This part is a toy dog's nose, the socket for a plug-in light ball and the mount of the ball's gear motor. Along the snout from the flat seat (plus is outward), two shells 1.8 mm thick close round it with a 13.4 mm hole and a 2.5 mm keyway at the front; the ball's 10 mm stem enters to −11 mm, with a flat 4.4 mm from the axis at the front and a groove 0.5 mm deep at −9 mm at the back. The motor, 12 by 10 mm, faces −12.4 mm, is kept in by a rib of the right shell 0.4 mm behind it and turns a 6.6 mm coupling, while two spring strips, 3.8 mm wide with 1.3 mm holes at −17 and −19.6 mm and only 2.6 mm wide from −14.8 mm outward, lie 6.4 mm either side of the axis and touch the stem at −7 mm; the ball weighs 0.3 N, must go in by hand and must come off undamaged at 2 to 6 N, on 200,000 toys a year.

One ABS moulding lines up stem and motor, which two separate pieces would not do as well. The mould has two halves, with a slide for the socket and one for the motor pocket.

The visible cap is a rounded triangle about 20 mm across. A flange below it leaves 0.1 mm of play on the shell wall, so closing the shells traps the nose without a screw; a key stops it from turning.

The socket is 10.15 mm wide, with a flat for the stem. At the back a tongue 1 mm thick and 4.4 mm wide carries the latch. It bends 0.4 mm over 7.5 mm, a strain of 1.5 × 1 × 0.4/7.5² = 1.1%, which ABS bears repeatedly. Its barb is gentle both for pushing in and for pulling out. The tongue presses with 2300 × 4.4 × 1³ × 0.4/(4 × 7.5³) = 2.4 N, and with ABS on ABS at a friction of 0.6 a pull-out ramp only 0.45 mm long, at 49°, would let go at 2.4 × (0.6 + 1.17)/(1 − 0.6 × 1.17) = 14 N, not within 6 N. So that ramp runs 0.9 mm along the snout, at 30°, and lets go at 2.4 × (0.6 + 0.583)/(1 − 0.6 × 0.583) = 4.4 N. The stem's designer is asked to run the inner flank of the groove 0.45 mm further toward the motor to suit, which leaves 1 mm of stem beyond it.

The motor pocket has 0.12 mm of room a side. Pegs of 1.2 mm pass through the strips' holes and are melted over, and side windows let the strips reach the stem.

The model, in build123d:

```python
"""Nose, about the ball's centre: z runs outward along the snout, x to the front, and the flat seat is at z = -39.
The pegs are drawn as melted over; blank = True gives them as moulded, for the mould."""

import math
from build123d import *

WALL = 1.8  # body shells
THIN = 1.4  # wall between the stem and the motor
DRAFT = 1
FINE_DRAFT = 0.6
NOSE_TOP, NOSE_BASE, NOSE_FLOOR = -35.4, -39, -50
NOSE_OUTLINE = [(10, 0), (7, 6.5), (0, 10.5), (-6.5, 10.5), (-9.5, 5.5), (-10, 0)]  # half of a rounded triangle
NOSE_TUBE, NOSE_FLANGE, NOSE_KEY, NOSE_END = 13.2, (5, 8.4, 8), 2.4, -60
STEM_D = 10
STEM_KEY = 4.4
SOCKET_D = STEM_D + 0.15  # the stem slips in by hand
LATCH_ENDS, LATCH_Z, LATCH_T, LATCH_W, LATCH_BARB, LATCH_WINDOW = (-40.5, -49.3), -48, 1, 4.4, 0.4, 3.9  # the ball, which weighs 0.3 N, must come off at 2 to 6 N
COUPLING_D = 6.6
STRIP_T, STRIP_W, STRIP_WIDE, STAKE = 0.25, 2.6, 3.8, 1.2  # contact strips and the pegs that hold them
LEAF_STAKES = (-58.6, -56)
BALL_MOTOR_FACE = NOSE_FLOOR - THIN
MOTOR_PLAY = 0.12
N20 = (12, 10)


def slope(degrees):
    return math.tan(math.radians(degrees))


def oblong(u0, u1, v0, v1):
    return [(u0, v0), (u1, v0), (u1, v1), (u0, v1)]


def cone(start, end, d, draft=0):
    """A round boss or hole, d across at its start, that widens by the draft toward its end."""
    way = Vector(end) - Vector(start)
    at = Plane(start, z_dir=way)
    return Solid.make_cone(d / 2, d / 2 + way.length * slope(draft), way.length, at) if draft else Solid.make_cylinder(d / 2, way.length, at)


def post(at, y0, y1, d, draft=0):
    """The same along y, at (x, z)."""
    return cone((at[0], y0, at[1]), (at[0], y1, at[1]), d, draft)


def prism(points, plane, start, end, draft=0):
    """A polygon on a plane, extruded from start to end; it widens by the draft."""
    foot = Wire.make_polygon([plane.from_local_coords((*p, start)) for p in points])
    top = foot.offset_2d(abs(end - start) * slope(draft), Kind.INTERSECTION) if draft else foot
    return Solid.make_loft([foot, top.translate(plane.z_dir * (end - start))], ruled=True)


def slab(points, y0, y1, draft=0):
    """A prism along y, with its outline in (x, z)."""
    return prism(points, Plane.XZ, -y0, -y1, draft)


def flatted(solid, flat, z0, z1, draft=0):
    """The solid with a flat toward +x between two heights; it moves out by the draft toward z1."""
    return solid.cut(slab([(flat, z0), (10, z0), (10, z1), (flat + abs(z1 - z0) * slope(draft), z1)], -10, 10))


def staked(x, y, z, blank):
    """A peg along y through a contact strip: with its head as melted down, or as moulded."""
    head, high = 1.9, 0.45
    stud = post((x, z), y - 0.5, y + STRIP_T + (high * (head / STAKE) ** 2 if blank else high), STAKE)
    return stud if blank else stud.fuse(post((x, z), y + STRIP_T, y + STRIP_T + high, head))


def deck(frame, level, half):
    """All above a small flat seat at that level of a frame; the seat falls away from the seam by its draft."""
    return prism([(-2, level + 2 * slope(FINE_DRAFT)), (half, level - half * slope(FINE_DRAFT)), (half, level + 9), (-2, level + 9)], Plane.YZ, -half, half).moved(frame)


LEAF_Y = N20[1] / 2 + 0.1 + 1.3  # the faces that carry the nose contacts


def nose_bores():
    """The keyed socket for the stem, and the pocket for the ball motor."""
    socket = flatted(cone((0, 0, NOSE_FLOOR), (0, 0, NOSE_TOP + 1), SOCKET_D), STEM_KEY + 0.1, NOSE_FLOOR, NOSE_BASE - 1)
    lead = cone((0, 0, NOSE_TOP - 0.5), (0, 0, NOSE_TOP + 0.1), SOCKET_D - 0.02, 45)
    w, h = N20[0] / 2 + MOTOR_PLAY, N20[1] / 2 + MOTOR_PLAY
    pocket = prism(oblong(-w, w, -h, h), Plane.XY, BALL_MOTOR_FACE, NOSE_END - 1, FINE_DRAFT).fuse(prism(oblong(-w, w, -h, h), Plane.XY, NOSE_END + 0.9, NOSE_END - 0.1, 20))
    return socket.fuse(lead), pocket.fuse(cone((0, 0, BALL_MOTOR_FACE - 1), (0, 0, NOSE_FLOOR), COUPLING_D + 0.6))


def barb(play=0):
    """The latch's barb in (x, z), with a gentle ramp above for pushing in and another below for pulling out."""
    back, tip = -SOCKET_D / 2 - 0.05, LATCH_BARB - STEM_D / 2 + play
    return [(back, LATCH_Z + 1.1 + 2 * play), (tip, LATCH_Z + 0.15 + play / 2), (tip, LATCH_Z - 0.15 - play / 2), (back, LATCH_Z - 1.05 - play)]


def latch():
    """A tongue in a window of the socket, which clicks into the stem"""
    (root, end), face = LATCH_ENDS, barb()[0][0]
    return slab([(face, root + 1), *barb(), (face, end), (face - LATCH_T, end), (face - LATCH_T, root + 1)], -LATCH_W / 2, LATCH_W / 2)


blank = False

def outline(z, size):
    points = [(x * size, y * size, z) for x, y in NOSE_OUTLINE]
    return Wire([Edge.make_spline(points, [(-0.1, 1, 0), (-0.05, -1, 0)]), Edge.make_line(points[-1], points[0])])
with BuildPart() as nose:
    add(Solid.make_loft([outline(NOSE_BASE, 1), outline(NOSE_TOP - 1.2, 0.93), outline(NOSE_TOP, 0.76)]))
    add(deck(Rot(0, 180, 0), -NOSE_BASE, 17), mode=Mode.SUBTRACT)
    add(cone((0, 0, NOSE_FLOOR), (0, 0, NOSE_BASE + 1), NOSE_TUBE))  # all below the cap
    flange = NOSE_BASE - WALL - 0.1
    back, front, side = NOSE_FLANGE
    add(slab(oblong(-back, front, flange - 1.3, flange), 0, side, -DRAFT))
    add(slab(oblong(0, front - 0.4, flange - 0.5, NOSE_BASE + 0.5), 0, NOSE_KEY / 2))
    add(slab(oblong(-N20[0] / 2 - 1.5, N20[0] / 2 + 1.5, NOSE_END, NOSE_FLOOR + 0.5), 0, LEAF_Y, -DRAFT))
    add([staked(0, LEAF_Y, z, blank) for z in LEAF_STAKES])
    for low, y in ((NOSE_FLOOR, 3.4), (NOSE_FLOOR - 0.8, 5.4)):  # the contact's window
        add(slab(oblong(-STRIP_W / 2 - 0.5, STRIP_W / 2 + 0.5, low, flange - 2), y, 9, DRAFT), mode=Mode.SUBTRACT)
    add(slab(oblong(-STRIP_WIDE / 2 - 0.3, STRIP_WIDE / 2 + 0.3, LEAF_STAKES[1] + 1.2, NOSE_FLOOR + 1), LEAF_Y - 0.2, 9, DRAFT), mode=Mode.SUBTRACT)  # it springs from its stake on
    add(slab(oblong(-9, -LATCH_WINDOW, NOSE_FLOOR, LATCH_ENDS[0]), 0, 9, DRAFT), mode=Mode.SUBTRACT)
    split(bisect_by=Plane.XZ, keep=Keep.BOTTOM)
    mirror(about=Plane.XZ)
    add(nose_bores(), mode=Mode.SUBTRACT)
    add(latch())

result = nose.part
```
